Closes the right end of an outdoor machine housing and joins its frame. Datum: y from the front, h from the underside, mm. Keep it light.
- Section over the skins: (0,58) (87,0) (365,0) (405,64) (560,85) (560,222) (370,276) (190,276) (0,222). Outside lies a 1.2 mm hood, M3 into the edge: 35 and 165 up each slope, h 115 and 190 behind.
- Beams 50 × 78 at y 204 and 356, undersides at h 150, end threads M8 at h 171 and 221. Locate undersides and outer walls.
- Sills: M6 at y 127 and 285, h 14 and 64.
- Corner bracket: M5 at (73,38) (73,79) (92,29) (127,106).
- M20 socket (320,30), 22 mm stop button (420,190), M5 earth screw (336,64).
- Service cover, 82 across, at (209,64): four M3 on a 68 circle.
- 16 mm caps for 2 mm wall at (43,200) (517,200).
- Front beam presses 450 N down, rear 300 N up.
- 40 a year.

The plate has to locate two beams and still be light. I laser cut it from 6 mm 6061 and finish it on the mill. The thickness comes from the hood screws: M3 threads in the edge leave 1.5 mm of metal on each side.

Each beam sits in a seat 2 mm deep. The 0.4 mm of play lies only above the beam and towards the middle, so its underside and outer wall bear on milled faces. Even if only 22 mm of the front beam's width bears on the ledge, its 450 N gives 450 / (22 × 1.7) = 12 MPa. A small chamfer leads the beams in; it takes 0.3 mm of the ledge's 2 mm.

Three pockets take the plate down to 2 mm between the frame's joints, with 9 mm corners for a stout cutter. That floor also suits the snap-in caps. The stop button sits in the rear pocket. Under the service cover a 54 mm opening gives access to the space between the sills.

The model, in CadQuery:

```python
"""Right end plate."""

import math
import cadquery as cq

SIDES = (-1, 1)
PITCH = {3: 0.5}  # ISO 261 coarse
CLEARANCE = {5: 5.5, 6: 6.6, 8: 9}  # ISO 273 medium


def grid(ys, zs):
    return [(y, z) for y in ys for z in zs]


def pair(middle, apart):
    return (middle - apart / 2, middle + apart / 2)


def polar(radius, angle):
    return radius * math.cos(math.radians(angle)), radius * math.sin(math.radians(angle))


WIDTH = 560
HEIGHT = 276
EAVE = 222
RIDGE = 180
MIDDLE = WIDTH / 2
CHIN, KEEL_FRONT, KEEL_REAR, HAUNCH, TAIL = (0, 58), (87, 0), (365, 0), (405, 64), (WIDTH, 85)
RIDGE_Y = pair(MIDDLE, RIDGE)
ROOF_ANGLE = math.degrees(math.atan2(HEIGHT - EAVE, RIDGE_Y[0]))
END_T, END_FLOOR, SEAT = 6, 2, 2  # end plate
SKIN_T = 1.2
COVER_SCREW_RUN, COVER_SCREW_H = (35, 165), (115, 190)  # up each slope from the eave; on the rear wall
HATCH = (209, 64)
HATCH_HOLE = 54
HATCH_PCD = 68
BLANK_Y, BLANK_H, BLANK_D = pair(MIDDLE, 474), 200, 16  # holes for the snap-in caps
STOP_BUTTON, STOP_HOLE = (420, 190), 22.3  # IEC 60947-5-1 hole
SOCKET, SOCKET_HOLE = (320, 30), 20.2  # M20 circular socket
EARTH = (336, 64)
CORNER_SCREWS = [(73, 38), (73, 79), (92, 29), (127, 106)]
END_POCKETS = [[(12, 158), (36, 158), (146, 124), (172, 124), (172, 254), (12, 209)],
               [(236, 112), (262, 84), (324, 84), (324, 260), (236, 260)],
               [(388, 76), (546, 97), (546, 209), (388, 254)]]
POCKET_R = 9
BEAM_Y = pair(MIDDLE, 152)
BEAM_LOW = 150
BEAM_W = 50
BEAM_H = 78
BEAM_R = 4
BEAM_PORTS = (171, 221)
SEAT_PLAY = 0.4
SILL_Y = (127, 285)
SILL_PORTS = (14, 64)
LEAD_IN = 0.3
HATCH_SCREWS = [polar(HATCH_PCD / 2, a) for a in (0, 90, 180, 270)]


def cover_screws(x, under):
    """Mouths and directions of the cover's screws on the two slopes and the rear wall."""
    screws = [((x, WIDTH - under, h), (0, -1, 0)) for h in COVER_SCREW_H]
    sy, sh = polar(1, ROOF_ANGLE - 90)
    for side in SIDES:
        for run in COVER_SCREW_RUN:
            y, h = polar(run, ROOF_ANGLE)
            spot = (x, MIDDLE + side * (MIDDLE - y - under * sy), EAVE + h + under * sh)
            screws.append((spot, (0, -side * sy, sh)))
    return screws


def prism(corners, depth, radius):
    """A polygon with rounded corners, raised from the plate's inner face at x = 0."""
    return cq.Workplane("YZ").polyline(corners).close().extrude(depth).edges("|X").fillet(radius)


# the outline runs inside the skin along the roof and the rear wall
slope = math.radians(ROOF_ANGLE)
eave = EAVE - SKIN_T / math.cos(slope)
ridge_in = SKIN_T * math.tan(slope / 2)
end_outline = [CHIN, KEEL_FRONT, KEEL_REAR, HAUNCH,
               (WIDTH - SKIN_T, TAIL[1]),
               (WIDTH - SKIN_T, eave + SKIN_T * math.tan(slope)),
               (RIDGE_Y[1] - ridge_in, HEIGHT - SKIN_T),
               (RIDGE_Y[0] + ridge_in, HEIGHT - SKIN_T),
               (0, eave)]

plate = prism(end_outline, END_T, 3)
for pocket in END_POCKETS:
    plate = plate.cut(prism(pocket, END_T - END_FLOOR, POCKET_R))

# beam seats: their play lies inward and above
seats = (
    cq.Workplane("YZ")
    .pushPoints([(y - side * SEAT_PLAY / 2, BEAM_LOW + (BEAM_H + SEAT_PLAY) / 2) for side, y in zip(SIDES, BEAM_Y)])
    .rect(BEAM_W + SEAT_PLAY, BEAM_H + SEAT_PLAY)
    .extrude(SEAT)
    .edges("|X")
    .fillet(BEAM_R)
)
seat_mouths = cq.selectors.BoxSelector(
    (-0.01, BEAM_Y[0] - BEAM_W / 2 - 1, BEAM_LOW - 1),
    (0.01, BEAM_Y[1] + BEAM_W / 2 + 1, BEAM_LOW + BEAM_H + 1),
    boundingbox=True,
)
plate = plate.cut(seats).edges(seat_mouths).chamfer(LEAD_IN)

# holes through the plate
end_holes = [
    (grid(BEAM_Y, BEAM_PORTS), CLEARANCE[8]),
    (grid(SILL_Y, SILL_PORTS), CLEARANCE[6]),
    (CORNER_SCREWS + [EARTH], CLEARANCE[5]),
    ([HATCH], HATCH_HOLE),
    ([(HATCH[0] + y, HATCH[1] + h) for y, h in HATCH_SCREWS], 3),  # M3 threads
    (grid(BLANK_Y, [BLANK_H]), BLANK_D),
    ([SOCKET], SOCKET_HOLE),
    ([STOP_BUTTON], STOP_HOLE),
]
for spots, d in end_holes:
    plate = plate.cut(cq.Workplane("YZ").pushPoints(spots).circle(d / 2).extrude(END_T))

# blind M3 holes for the cover's screws
m, thread = 3, 8
core = m - PITCH[m]
depth = thread + 3 * PITCH[m]
screw_hole = (
    cq.Workplane("XZ")
    .polyline([(0, 0), (m / 2, 0), (m / 2, thread), (core / 2, thread), (core / 2, depth), (0, depth + 0.3 * core)])
    .close()
    .revolve(360, (0, 0), (0, 1))
    .val()
)
for spot, way in cover_screws(END_T / 2, SKIN_T):
    place = cq.Plane(origin=spot, xDir=(1, 0, 0), normal=way).location
    plate = plate.cut(cq.Workplane(obj=screw_hole.moved(place)))

result = plate
```
